- A dark centre for each lit ear of a serving robot. It covers a loudspeaker and lets its sound out.
- It sits in a translucent ring, in a recess of 38.2 mm diameter and 2 mm depth. Behind the recess the ring's bore is 32 mm.
- The speaker is 40 mm across and faces outward through that bore.
- The cap should end flush with the ring and keep fingers off the cone.
- Indoors, wiped with a damp cloth. No load beyond a fingertip.
- 240 a year.

The recess leaves little to decide about the outline: a flat disc of 38 mm diameter and 2 mm thickness drops in with 0.1 mm all round and ends flush. It is laser-cut from coloured ABS sheet, so it needs neither a tool nor paint, and it can be bonded to the 3 mm ledge.

The sound holes are the real choice. There are 19 of them, each 2.5 mm across: one in the middle, six on a 12 mm circle and twelve on a 24 mm circle. A fingertip cannot enter. The webs between them are at least 3.5 mm wide, so the disc stays stiff.

The outermost holes end 13.25 mm from the centre, while the bore's edge is at 16 mm. That keeps every hole over the open bore and away from the glue on the ledge.

The model, in CadQuery:

```python
"""Ear cap."""

import math
import cadquery as cq

EAR_CAP_D = 38


def sind(a):
    return math.sin(math.radians(a))


def cosd(a):
    return math.cos(math.radians(a))


def circle_of(d, count, start=0):
    return [(d / 2 * cosd(start + 360 * k / count), d / 2 * sind(start + 360 * k / count)) for k in range(count)]


EAR_CAP_T = 2
EAR_GRILLE = [(0, 0), *circle_of(12, 6), *circle_of(24, 12)]

result = (
    cq.Workplane("XY")
    .circle(EAR_CAP_D / 2)
    .pushPoints(EAR_GRILLE)  # sound holes
    .circle(1.25)
    .extrude(EAR_CAP_T)
)
```
